This part frames the touch screen at the end of a surgical microscope's arm and closes the arm's covers there. Dimensions are from the screen's centre, with depth measured forward from the steel panel behind it.

The arm's covers end at depth 1.75 mm, in an outline 212 mm wide that runs from 144 mm below to 116 mm above. The screen's body is 126 x 98 mm and reaches depth 17.75. Its glass, 109 x 85 mm, reaches 23.25. The panel has two M4 nuts, 50 mm to each side and 61 mm up. A dark pane will be bonded on the front, 72 mm to each side, from 55 mm below to 108 mm above; it hides what lies under it.

Fingers press on it all day, and it is wiped with disinfectant. One per machine, 500 a year.

The rim must meet the covers and the face must lie just behind the screen's glass. I make a shallow tray, 3 mm thick in the face and 2.8 to 3.7 mm in the sides. Its rim follows the covers' outline with a 0.3 mm gap, and its sides slope in to a face 180 mm wide at depth 21.75. That leaves 1 mm behind the wall for the screen's body, and the glass stands 1.5 mm proud.

The window is 110 x 86 mm, 0.5 mm free all round. Nothing in the part closes that gap, and disinfectant would run through it to the screen's electronics, so a bead of neutral silicone fills it all round, flush with the glass, once the pane is on. It has to be cut before the front comes off again.

Four hollow posts reach back to the steel panel, so pressing on the face loads the panel and not the covers. The two upper ones alone would fail lower down: a push of about 3 N at the face's lower edge, 200 mm below them, would bend them enough to close the 0.3 mm gap. So two more rest on the panel without screws, 75 mm to each side and 110 mm below the screen's centre. I take a firm wipe as 20 N, ABS as 2300 N/mm², and the second moments of the lower edge and of the two sides as 4900 and 12,000 mm⁴. In the middle of the lower edge the wipe then bends it by 20 x 150³ / (48 x 2300 x 4900) = 0.12 mm between the lower posts, and by 20 x 31² x 202 / (3 x 2300 x 12,000) = 0.05 mm where it hangs below them. That leaves 0.13 mm of the gap, which closes at about 35 N. Nearer the middle the lower posts would let the lower corners twist onto the covers. They are 14 mm across, and a bore from behind leaves them walls of 1.1 to 1.8 mm; thicker walls would leave sink marks on the face. The M4 screws sit at the bottom of the two upper posts, and the pane hides their mouths.

Injection moulding in ABS V0 gives posts, slopes and window in one shot. The sloping sides draw freely from the mould. The gate sits on a small land on the underside, beside the rim's face that meets the covers and not on it. Corners inside the tray are rounded. So are the window's four, with a radius of 1 mm: ABS would crack first at sharp ones, and the glass still clears them by 0.3 mm.

The part in CadQuery (millimetres):

```python
"""Console front.

Forward is -x and up is z. The steel panel's face lies at x = -418.25, and the screen's centre at y = 0, z = 44.
"""

import cadquery as cq

WALL = 3
DRAFT = 1
CLEARANCE = {4: 4.5}
NX = (-1, 0, 0)
NY = (0, -1, 0)

LID_HALF = 106
CONSOLE_BACK = -420
CONSOLE_FACE = -440
CONSOLE_UNDER = -100
CONSOLE_TOP = 160
TRAY_T = 2.5
TRAY_FRONT = -417
TRAY_FACE = TRAY_FRONT - TRAY_T / 2
SCREEN_Z, SCREEN = 44, (109, 85)
CONSOLE_SCREWS = [(y, 105) for y in (-50, 50)]
CONSOLE_RESTS = [(y, SCREEN_Z - 110) for y in (-75, 75)]  # the lower posts rest on the panel here, without screws

back = cq.Plane(origin=(CONSOLE_BACK - 0.3, 0, 0), xDir=NY, normal=NX)


def oblong(half, low, high, r):
    return (
        cq.Sketch()
        .push([(0, (low + high) / 2)])
        .rect(2 * half, high - low)
        .reset()
        .vertices()
        .fillet(r)
    )


def shape(wall):
    """The console's outer form, or its inside at a wall's thickness."""
    by = 1.2 * wall
    rim = oblong(LID_HALF - by, CONSOLE_UNDER + by, CONSOLE_TOP - by, 6 - by)
    face = oblong(90 - 0.6 * wall, -97 + wall, 154 - wall, 6 - wall)
    depth = CONSOLE_BACK - 0.3 - CONSOLE_FACE - wall
    return (
        cq.Workplane(back)
        .placeSketch(rim, face.moved(cq.Location((0, 0, depth))))
        .loft(ruled=True)
    )


def rods(x, points, d, length, end_d):
    """Tapered rods that run forward from x at points (y, z)."""
    cones = [
        cq.Solid.makeCone(d / 2, end_d / 2, length, cq.Vector(x, y, z), cq.Vector(*NX))
        for y, z in points
    ]
    return cq.Workplane(obj=cq.Compound.makeCompound(cones))


# the window; neutral silicone fills the 0.5 round the glass
window = (
    cq.Workplane(back)
    .workplane(offset=15)
    .center(0, SCREEN_Z)
    .rect(SCREEN[0] + 1, SCREEN[1] + 1)
    .extrude(6)
    .edges("|X")
    .fillet(1)
)

# a land for the gate
land = (
    cq.Workplane(back)
    .center(0, CONSOLE_UNDER + 1)
    .rect(8, 2)
    .extrude(2.5, taper=DRAFT)
)

skin = (
    shape(0)
    .cut(window)
    .union(rods(TRAY_FACE, CONSOLE_SCREWS + CONSOLE_RESTS, 14, 10, 14.5))
    .union(land)
)

# the inside, with the posts left standing and its corners rounded
room = (
    shape(WALL)
    .cut(rods(TRAY_FACE, CONSOLE_SCREWS + CONSOLE_RESTS, 14, 20, 15))
    .faces("<X")
    .edges()
    .fillet(WALL / 2)
)

# bored from behind, so that the face doesn't sink in
depth = TRAY_FACE - CONSOLE_FACE - WALL
bores = rods(TRAY_FACE, CONSOLE_RESTS, 11.8, depth, 11.4).faces("<X").edges().fillet(0.5)

# wells for the screws' heads, and their clearance holes
seat = TRAY_FACE - WALL
wells = rods(seat, CONSOLE_SCREWS, 9, 20, 10)
holes = (
    cq.Workplane("YZ", origin=(seat, 0, 0))
    .pushPoints(CONSOLE_SCREWS)
    .circle(CLEARANCE[4] / 2)
    .extrude(WALL + 1)
)

result = skin.cut(room).cut(bores).cut(wells).cut(holes)
```
